A short input shaft takes the tool-turn drive from a belt pulley to a bevel pinion in a robot's wrist. Put zero at the pinion's back face, outward positive.

- Bevel pinion: 6 mm bore with a flat 2.5 from centre, from −7.5 to zero. It is bonded on with retaining compound, and its back must press on the first bearing's inner ring.
- Two ball bearings 8 × 19 × 6, from 0 to 6 and from 11.5 to 17.5.
- Pulley: 8 mm bore with a flat 3 from centre, from 17.5 to 22, held by an 11 mm washer and one M3 screw.

The torque reaches 2 N m in both directions at up to 1,100 rpm, and the belt pulls sideways with some 70 N plus tension. Gear grease reaches the inner end. The yearly need is 400.

Reversing torque through flats wears soft steel, so the shaft is 42CrMo4: turned, milled for its two flats, hardened and ground. It is 29 mm long. Torsion is mild: about 61 MPa at 2 N m, taking the flatted 6 mm end as 5.5 mm round.

The 10.5 mm collar between the bearings sets their spacing of 5.5 mm. The pinion end is 6 mm, and the step up to 8 mm comes 0.3 mm outside zero. The pinion therefore bears on the inner ring and never on the step, which keeps its mesh setting true. At the other end the shaft stops at 21.7, 0.3 mm inside the pulley's face, so the washer clamps the pulley against the bearing. The M3 thread runs 8 mm deep in that end.

CAD program (build123d, mm):

```python
"""Twist shaft, along z with outward positive. The brief's zero, the pinion's back face, lies at z = 60."""

from collections import namedtuple
from build123d import *

Holes = namedtuple("Holes", "kind d way top bottom points")  # kind: drill, flat, ream, ream through, tap, tap through
Turned = namedtuple("Turned", "outside inside", defaults=((),))  # (diameter, z) with z rising
CENTRE = [(0, 0)]
PITCH = {3: 0.5, 4: 0.7, 5: 0.8, 6: 1.0, 8: 1.25, 10: 1.5, 12: 1.75, 16: 2.0, 20: 2.5}
BEARINGS = {"688": (8, 10.6, 16, 5), "698": (8, 11.5, 19, 6), "6000": (10, 15.1, 26, 8), "6805": (25, 28.8, 37, 7), "6818": (90, 98, 115, 13), "RA6008": (60, 66, 76, 8)}
BEND_SEAT_X = 52
SHAFT_D = 8
SHAFT_FLAT = 3
SHAFT_END = 81.7
COLLAR_D = 10.5
BEND_SHAFT = Turned([(SHAFT_D - 0.8, 44), (SHAFT_D, 44.4), (SHAFT_D, 49), (COLLAR_D, 49), (COLLAR_D, BEND_SEAT_X), (SHAFT_D, BEND_SEAT_X), (SHAFT_D, SHAFT_END - 0.4), (SHAFT_D - 0.8, SHAFT_END)])
END_TAP = Holes("tap", 3, "+Z", SHAFT_END, SHAFT_END - 8, CENTRE)
GEAR_MODULE = 0.8
RING_TEETH = 88
PINION_TEETH = 17
OFFSET = GEAR_MODULE * (RING_TEETH + PINION_TEETH) / 2
TWIST_BEARINGS, BEVEL_BORE, BEVEL_FLAT = (60, 71.5), 6, 2.5
BEVEL_SEAT_END = TWIST_BEARINGS[0] + 0.3
TWIST_COLLAR, TWIST_PULLEY_START = (x + BEARINGS["698"][3] for x in TWIST_BEARINGS)


def outward(way):
    return Vector(*(float(way[0] + "1") * (way[1] == name) for name in "XYZ"))


def on(way, level, point=(0, 0)):
    """The work plane that faces `way` at this level, with its origin at the point."""
    place = list(point)
    place.insert("XYZ".index(way[1]), level)
    return Plane(tuple(place), x_dir=(0, 1, 0) if way[1] == "X" else (1, 0, 0), z_dir=outward(way))


def spin(points, plane=Plane.XY, mode=Mode.ADD, radii=None):
    """Revolves an outline of (diameter, z) about the plane's normal; radii rounds the corners with these numbers."""
    with BuildSketch(Plane(plane.origin, x_dir=plane.x_dir, z_dir=-plane.y_dir), mode=Mode.PRIVATE) as outline:
        Polygon(*[(d / 2, z) for d, z in points], align=None)
        for k, radius in (radii or {}).items():
            fillet(outline.vertices().sort_by_distance((points[k][0] / 2, points[k][1], 0))[0], radius)
    revolve(outline.sketch, Axis(plane.origin, plane.z_dir), mode=mode)


def turn(shape):
    """Revolves a turned piece; an inside that starts late is a blind bore."""
    start, end = shape.outside[0][1], shape.outside[-1][1]
    inside = list(shape.inside) or [(0, start), (0, end)]
    if inside[0][1] > start:
        inside = [(0, start), (0, inside[0][1]), *inside]
    spin([*shape.outside, *inside[::-1]])


def slab(plane, width, height, amount, radius=0, taper=0, mode=Mode.ADD):
    with BuildSketch(plane, mode=Mode.PRIVATE) as outline:
        RectangleRounded(width, height, radius) if radius else Rectangle(width, height)
    extrude(outline.sketch, amount, taper=taper, mode=mode)


def drill(*patterns, frames=(Location(),)):
    """Cuts hole patterns. A blind thread or reamed hole has its pilot drilled deeper, and ends in the drill's point."""
    tools = []
    for holes in patterns:
        d, deep = holes.d, abs(holes.top - holes.bottom)
        outline = [(0, 0), (d, 0), (d, -deep), (0, -deep)]
        if holes.kind in ("tap", "ream"):
            pilot, more = (round(d - PITCH[d], 1), 2 * PITCH[d]) if holes.kind == "tap" else (d - 0.2, 1)
            outline[3:] = [(pilot, -deep), (pilot, -deep - more), (0, -deep - more - 0.18 * pilot)]
        with BuildPart(mode=Mode.PRIVATE) as tool:
            spin(outline)
        tools += [frame * place * tool.part.solid() for frame in frames for place in seats(holes)]
    add(tools, mode=Mode.SUBTRACT)


def seats(holes, level=None, way=None):
    """A place at each hole, facing out of it."""
    return [on(way or holes.way, holes.top if level is None else level, p).location for p in holes.points]


TWIST_SHAFT = Turned([(BEVEL_BORE - 0.8, 52.6), (BEVEL_BORE, 53), (BEVEL_BORE, BEVEL_SEAT_END), (SHAFT_D - 0.6, BEVEL_SEAT_END), (SHAFT_D, BEVEL_SEAT_END + 0.3), (SHAFT_D, TWIST_COLLAR),
                      (COLLAR_D, TWIST_COLLAR), (COLLAR_D, TWIST_BEARINGS[1]), (SHAFT_D, TWIST_BEARINGS[1]), *BEND_SHAFT.outside[-2:]])


def flat(distance, start, end):
    slab(on("+X", distance, (0, (start + end) / 2)), 30, end - start, 10, mode=Mode.SUBTRACT)


with BuildPart() as part:
    turn(TWIST_SHAFT)
    flat(SHAFT_FLAT, TWIST_PULLEY_START - 0.5, SHAFT_END)
    flat(BEVEL_FLAT, OFFSET, BEVEL_SEAT_END)
    drill(END_TAP)

result = part.part
```
